Carrying 50 kg whose centre lies up to 100 mm above it, this carriage joins two ball blocks and a drive belt inside a closed slide to the load outside. Heights count from the blocks' top face: each block is 44 wide and takes four M5 screws on 36 x 32, centred 39 mm either side of the middle; the 25 mm belt's back runs at 8.35 and pulls up to 1,545 N on clamps below it; the slide's inside is 50 wide, and its top has a 36 mm opening between heights 16.5 and 21. A 46 mm sealing strip must pass over the middle at height 29, bumpers 10 across meet the ends at ±18.5, height 11, and the load sits at 39 on eight M5 screws, 45 apart in two rows 60 apart. A plastic cover, strip guides and a sensor flag are screwed on. Yearly need 1,000.

The section is the same along the whole part, so it is extruded in 6063-T6, sawn to 190 mm and milled where it matters. Feet 48.6 wide fill the inside, a 34 mm neck passes the opening with 1 mm on each side, and two 12 mm walls carry the load. Between them lies a bridge at height 28, 1 mm under the lifted strip; beyond its 90 mm length the middle is milled down for the strip's guides.

A shoulder reaching 4 mm down beside the blocks lines them both up. The belt lies in a 26 mm tunnel, whose roof has a cross slot where the clamps hook in, so the slot's walls take the pull. Notches in the feet's corners, 7 mm deep, let the bumpers in and save length. Only eight pads stand at full height; the lands between them are lower and hold the cover. All block and clamp screws are reached from above.

The part in FreeCAD (millimetres):

```python
"""Carriage. Its origin lies on the blocks' top face; belt_top and the names in _z count from the slide's underside, 54 lower."""

import FreeCAD as App
import Part
from FreeCAD import Vector

seat_z = 24
pitch = {3: 0.5, 4: 0.7, 5: 0.8, 6: 0.75}  # M6 is a fine thread, which this part doesn't use
tap_drill = {3: 2.5, 4: 3.3, 5: 4.2}
clear = {3: 3.4, 4: 4.5, 5: 5.5}
counterbore = {3: 6, 5: 9}
belt_back = 1.5
tooth_h = 1.2
pulley_d = 49.7
axis_z = 36
belt_top = axis_z + pulley_d / 2 + belt_back
runner_w = 44
runner_h = 30
runner_holes = (36, 32)
runner_x = 39
carriage_l, carriage_w, wall_w, pad_z = 190, 72, 12, 93
pad_pitch, short_pad_l, long_pad_l, pad_thread = 45, 23, 38, 10
foot_z = seat_z + runner_h
foot_w, neck_z, ledge_z, neck_w, wing_z, bridge_z, bridge_l, bridge_r = 48.6, 69.5, 70.5, 34, 76, 82, 90, 5
tunnel_w, runner_screw_z = 26, 64.5
datum_h = 4  # the shoulder on the near foot, which lines up the reference sides of both ball blocks
strike_x, strike_y, strike_r = 88, 10, 3.5  # the bumpers reach into notches in the corners of the feet
small_thread = 7
wall_y = (carriage_w - wall_w) / 2
pad_holes = [k * pad_pitch for k in (-1.5, -0.5, 0.5, 1.5)]
pads = sorted((s * x, length) for s in (-1, 1) for x, length in ((pad_pitch / 2, short_pad_l), ((carriage_l - long_pad_l) / 2, long_pad_l)))
lands = [(x0 + l0 / 2, x1 - l1 / 2) for (x0, l0), (x1, l1) in zip(pads, pads[1:])]
tooth_relief = 0.2
clamp_tail = 0.5
stop_x = 6.5
rebate_x = 62.7
clamp_lift, hook_h = 1.2, 1  # the screws lift the clamp off the ball block, and its stop hooks into the tunnel's roof
clamp_holes, clamp_head_x, clamp_screw_z, clamp_gap_w = (12, 29), 76, 65.5, 4
clamp_z = foot_z + clamp_lift
clamp_seat = belt_top - belt_back - tooth_h - tooth_relief - clamp_z  # the grooves' floor, and the head's margins, which limit the squeeze
clamp_h = belt_top + hook_h - clamp_z
tail_screw_x = (clamp_tail + stop_x) / 2
cover_z = 76.5
cover_h = 15.5
cover_wall = 2.2
boss_h = 2
boss_seat_d = 9
land_z = cover_z + cover_h - cover_wall
ramp_screw_pitch = 14.4
ramp_l = (carriage_l - bridge_l) / 2
ramp_x = (carriage_l - ramp_l) / 2
frame_screw_y = 31.5
frame_screw_z = 83
flag_screw_pitch, flag_screw_z = 10, 84.5
UP = Vector(0, 0, 1)


def both_sides(half):
    """The corners of a symmetric section, from those of its right half."""
    return half + [(-y, z) for y, z in reversed(half)]


def carriage_corners(stock=0):
    """The carriage extrusion's outline, with that stock on the feet, the datum shoulder, the tunnel's roof and the pads."""
    inner, foot, top, datum = carriage_w / 2 - wall_w, foot_z - stock, pad_z + stock, stock - runner_w / 2
    half = [(tunnel_w / 2, belt_top - stock), (tunnel_w / 2, foot), (foot_w / 2, foot), (foot_w / 2, neck_z), (neck_w / 2, neck_z), (neck_w / 2, wing_z),
            (carriage_w / 2, wing_z), (carriage_w / 2, top), (inner, top), (inner, bridge_z)]
    corners = both_sides(half)
    corners[-3:-2] = [(-foot_w / 2, foot_z - datum_h), (datum, foot_z - datum_h), (datum, foot)]
    return [(y, z - foot_z) for y, z in corners]


def grid(along, across, centre=0):
    """Four points of a rectangle about (centre, 0)."""
    return [(centre + i * along / 2, j * across / 2) for i in (-1, 1) for j in (-1, 1)]


def block(length, width, height, x, y, z):
    """A box centred about (x, y), standing on z."""
    return Part.makeBox(length, width, height, Vector(x - length / 2, y - width / 2, z))


def rounded_block(length, width, height, radius, x, y, z):
    """A block with rounded upright edges."""
    box = block(length, width, height, x, y, z)
    return box.makeFillet(radius, [e for e in box.Edges if abs(e.Vertexes[0].Z - e.Vertexes[1].Z) > height / 2])


def sink(diameter, depth, point, normal=UP):
    """A flat-bottomed hole below a point on a face, whose normal points out of it."""
    return Part.makeCylinder(diameter / 2, depth, point, normal * -1)


def drill_depth(size, depth):
    return depth + 3 * pitch[size]


def tapped(size, depth, point, normal=UP):
    """A blind tapped hole below a point on a face."""
    return [sink(size, depth, point, normal), sink(tap_drill[size], drill_depth(size, depth), point, normal)]


pad_spots = [(x, s * wall_y) for x in pad_holes for s in (-1, 1)]
cover_spots = [(k * pad_pitch, s * wall_y) for k in (-1, 0, 1) for s in (-1, 1)]
runner_spots = [spot for s in (-1, 1) for spot in grid(*runner_holes, s * runner_x)]
clamp_spots = [spot for s in (-1, 1) for spot in grid(*clamp_holes, s * clamp_head_x)]
tail_spots = [(s * tail_screw_x, 0) for s in (-1, 1)]
ramp_spots = grid(2 * ramp_x, ramp_screw_pitch)
frame_spots = grid(carriage_l, 2 * frame_screw_y)

top, ledge = pad_z - foot_z, ledge_z - foot_z
bridge, roof = bridge_z - foot_z, belt_top - foot_z

points = [Vector(-carriage_l / 2, y, z) for y, z in carriage_corners()]
part = Part.Face(Part.makePolygon(points + points[:1])).extrude(Vector(carriage_l, 0, 0))

# lands between the pads, on which the cover is screwed
for x0, x1 in lands:
    part = part.cut(block(x1 - x0, carriage_w, top, (x0 + x1) / 2, 0, land_z - foot_z))

# ledges for the ramps, beyond the bridge
for s in (-1, 1):
    part = part.cut(rounded_block(2 * ramp_l, carriage_w - 2 * wall_w, top, bridge_r, s * carriage_l / 2, 0, ledge))

# rebates across the feet, on which the heads of the belt clamps seat
for s in (-1, 1):
    part = part.cut(block(carriage_l - 2 * rebate_x, foot_w, top, s * carriage_l / 2, 0, clamp_z + clamp_seat - foot_z - top))

# notches whose floors strike the bumpers
for x, y in grid(carriage_l, foot_w):
    part = part.cut(rounded_block(carriage_l - 2 * strike_x, foot_w - 2 * strike_y, ledge, strike_r, x, y, 0))

# the slot in the middle takes the clamps' stops, and its walls the belt's pull
part = part.cut(block(2 * stop_x, foot_w, top, 0, 0, clamp_z + clamp_h - foot_z - top))
part = part.removeSplitter()

for x, y in tail_spots:
    spot = Vector(x, y, bridge)
    part = part.cut([sink(counterbore[3], bridge_z - clamp_screw_z, spot), sink(clear[3], top, spot)])
for x, y in runner_spots:
    spot = Vector(x, y, bridge)
    part = part.cut([sink(counterbore[5], bridge_z - runner_screw_z, spot), sink(clear[5], top, spot)])

# beside the belt the screws' holes are opened into the tunnel
for x in [x for x, y in runner_spots if y > 0]:
    part = part.cut(block(clear[5], runner_holes[1], roof, x, 0, 0))
for x in [x for x, y in clamp_spots if y > 0]:
    ends = [sink(clamp_gap_w, roof, Vector(x, s * clamp_holes[1] / 2, roof)) for s in (-1, 1)]
    part = part.cut([block(clamp_gap_w, clamp_holes[1], roof, x, 0, 0)] + ends)
part = part.removeSplitter()

for x, y in clamp_spots:
    spot = Vector(x, y, ledge)
    part = part.cut([sink(counterbore[3], ledge_z - clamp_screw_z, spot), sink(clear[3], ledge, spot)])
for x, y in ramp_spots:
    part = part.cut(sink(3, ledge, Vector(x, y, ledge)))
for x, y in pad_spots:
    part = part.cut(tapped(5, pad_thread, Vector(x, y, top)))
for x, y in cover_spots:
    part = part.cut(sink(boss_seat_d, boss_h, Vector(x, y, land_z - foot_z)))
    part = part.cut(tapped(3, small_thread, Vector(x, y, land_z - boss_h - foot_z)))
for x, y in frame_spots:
    normal = Vector(1 if x > 0 else -1, 0, 0)
    part = part.cut(tapped(3, small_thread, Vector(x, y, frame_screw_z - foot_z), normal))
for s in (-1, 1):
    spot = Vector(s * flag_screw_pitch / 2, -carriage_w / 2, flag_screw_z - foot_z)
    part = part.cut(tapped(3, small_thread, spot, Vector(0, -1, 0)))

result = part.removeSplitter()
Part.show(result)
```
